- Holds the outer ring of a motor's locating ball bearing in its end shield.
- Datum: the shield's hub face. The bearing, 80 mm outside, stands 0.25 mm proud of it.
- The outer ring's face reaches from 68.3 to 78.4 mm across. Inside that lie a rubber seal and the turning inner ring.
- A 48 mm shaft turns through the middle.
- The shield offers four M5 threads on a 92 mm circle, at 45° to its sides, 12.5 deep.
- The room round the part is 120 mm across; coil ends begin 15 mm behind the hub face.
- Thrust up to 1.15 kN, reversing with the motor's torque, at about 115 °C.
- Loose burrs would end up in the motor.
- 300 a year.

A flat ring does the whole job, so it is cut by laser from 4.76 mm S355 plate with no tooling. Tumbling breaks the edges and takes off the burrs.

The bore is 71 mm. It overlaps the bearing's outer ring by 3.7 mm all round and stays clear of the seal and the inner ring. The outside is 108 mm, which leaves 8 mm from each screw's centre to the edge and 6 mm to the wall of the room.

Because the bearing stands proud, the plate bears on it first and the screws' pull goes into the ring. The thrust acts 6.8 mm inside the screw circle. Through a 5.5 mm screw hole it adds only about 25 MPa: 1,150 × 6.8 / 2π over 13 × 4.76² / 6 mm³.

The part in OpenSCAD (millimetres):

```openscad
// Bearing retainer. z = 0 is its face on the bearing, 0.25 mm off the shield's hub face; the plate rises away from the bearing.

$fn = 180;

eps = 0.01;

SCREW_CLEARANCE_D = 5.5;

RETAINER_D = 108;
RETAINER_BORE = 71;
RETAINER_T = 4.76;
RETAINER_SCREW_R = 46;
RETAINER_SCREW_ANGLES = [45 : 90 : 315];

module retainer() {
    difference() {
        cylinder(d = RETAINER_D, h = RETAINER_T);
        translate([0, 0, -eps])
            cylinder(d = RETAINER_BORE, h = RETAINER_T + 2 * eps);
        for (angle = RETAINER_SCREW_ANGLES)
            rotate([0, 0, angle])
                translate([RETAINER_SCREW_R, 0, -eps])
                    cylinder(d = SCREW_CLEARANCE_D, h = RETAINER_T + 2 * eps);
    }
}

retainer();
```
